The dirty-water tank of our scrubbing robot works under a vacuum of 18 kPa, which pulls its flat sides inward. Design the prop that holds the two side walls apart, centred 207 mm above the tank's foot.

The tank is HDPE with 10 mm walls, 650 mm wide outside. Each side is about 470 × 560 mm. Count on the prop taking a quarter of the load on one side. Measured from the tank's front, a suction pipe inside ends at 155 and two upright props begin at 242, so you have the space between. Nobody can reach inside to fix anything, and the tank must stay airtight and easy to hose out. The water may be warm and holds detergent. One per tank, 200 tanks a year.

One side carries 0.018 × 470 × 560 = 4.7 kN, so the prop sees about 1.2 kN in compression. I run a tube right through the tank and weld it to both walls from outside, where the welder can reach. It has to be HDPE to weld to the tank.

The tube is 40 mm outside with a 3 mm wall, sawn to 650 so that its ends lie flush with the tank's sides. Compression is 1,200 / 349 = 3.4 MPa. Buckling decides the diameter. With a modulus of 800 MPa and welded ends, taken as 0.7 of the length, it buckles at about 2.3 kN. Warm water softens HDPE, so that margin is to be tested.

The bore stays open to the room, so the vacuum can't flatten the tube. The round outside sheds dirt, and at 40 mm it leaves over 20 mm to the pipes on each side.

The part in CadQuery (millimetres):

```python
"""Cross stay: the prop between the side walls of the dirty-water (recovery) tank.

Drawn standing, with z along the tube's axis from one end; in the tank it lies across, from side to side.
"""

import cadquery as cq

TANK_W = 650
PIPE_D = 40
PIPE_WALL = 3

d = PIPE_D
wall = PIPE_WALL
length = TANK_W

result = cq.Workplane("XY").circle(d / 2).circle(d / 2 - wall).extrude(length)
```
